- Goes between a drone's flight controller and the nylon floor it stands on, to keep rotor vibration from the inertial sensors.
- Controller: 76 x 48 mm base with 4 mm corners, 90 g. Datum: the centre of that base.
- The floor below is flat. Adhesive tape on both faces is the only fixing.
- Rotors turn at about 2,900 rpm in hover and 4,300 at most, with two blades each.
- The controller must not rock when the drone tilts, or its readings lag.
- Inside a damp housing with a sealed roof, but open arm mouths and drain holes in the floor.
- 3,000 a year.

Shaking arrives at 48 to 72 Hz from the rotors and twice that from the blades. The controller is light: 90 g on 36 cm² is only about 240 Pa, so anything firm would pass the vibration straight on. That calls for soft foam.

Softness must not turn into rocking. A pad that covers the controller's whole base, 76 x 48 mm, and is only 3 mm thick would hold it steadiest, but is far too stiff. Even very soft foam, with a modulus of 30 kPa, gives 30,000 x 0.00365 / 0.003 = 36,500 N/m, and 90 g on that resonates at about 100 Hz. Foam only reduces shaking above 1.4 times its resonance, so the rotors' 48 to 72 Hz would reach the sensors 1.3 to 2 times larger, and the blades' shaking would meet the resonance itself. A softer sheet can't mend this at 3 mm: it would need a modulus under 2 kPa.

The resonance must come down from 100 to about 24 Hz, where a third of the slowest shaking gets through. The pad is therefore a small block, 13 x 13 mm and 10 mm thick, and the controller stands on four of them, one under each corner. They are set in 1.5 mm from its edges, so that their square corners stay under its rounded ones. In 30 kPa foam they give 30,000 x 0.000676 / 0.010 = 2,000 N/m, which is 24 Hz. The tape still holds, with 0.9 N on 6.8 cm², or 1.3 kPa, and at the corners the pads resist rocking as well as their softness allows.

The controller's base stands 10 mm above the floor, 7 mm more than on the thin sheet. The designer of the housing's layout is asked to place four pads, centred 30 mm to either side of the datum along the base and 16 mm across it, and to allow for that height and for slack in the controller's leads: taut ones would carry shaking past the foam.

The program builds one pad; 3,000 drones take 12,000 a year. A drone's four are cut from one sheet in one stroke of a steel-rule die, down to the tape's liner, which keeps them in their places until they are stuck on. How much vibration gets through the four pads, and how far the controller rocks on them, is to be measured in flight; if too much gets through, a softer grade of sheet fits the same die.

CAD program (build123d, mm):

```python
"""Damping pad, one of four alike, in its place under a corner. z = 0 is its underside, on the floor; the datum, the centre of the controller's base, is at (0, 0, 10)."""

from build123d import *

CONTROLLER = (76, 48, 18)
PAD_H = 10
PAD_SIDE, PAD_INSET = 13, 1.5  # in 30 kPa foam four such squares put the resonance at 24 Hz; the inset keeps them under the base's 4 mm corners
PAD_X, PAD_Y = [side / 2 - PAD_INSET - PAD_SIDE / 2 for side in CONTROLLER[:2]]


def outline(points, r=0):
    with BuildSketch() as sketch:
        Polygon(*points, align=None)
        if r:
            fillet(sketch.vertices(), r)
    return sketch.face()


def oblong(w, h, r=0, at=(0, 0)):
    return outline([(at[0] + x * w / 2, at[1] + y * h / 2) for x, y in ((-1, -1), (1, -1), (1, 1), (-1, 1))], r)


def pad(sketch, z0, z1, draft=0, on=Plane.XY, mode=Mode.ADD):
    """Extrudes a sketch from z0 to z1 of a plane; with draft it narrows toward z1."""
    face = Pos(Z=z0) * sketch
    face = face if face.normal_at().Z * (z1 - z0) > 0 else -face
    return extrude(on * face, amount=abs(z1 - z0), taper=draft, mode=mode)


with BuildPart() as foam:
    pad(oblong(PAD_SIDE, PAD_SIDE, at=(PAD_X, PAD_Y)), 0, PAD_H)

result = foam.part
```
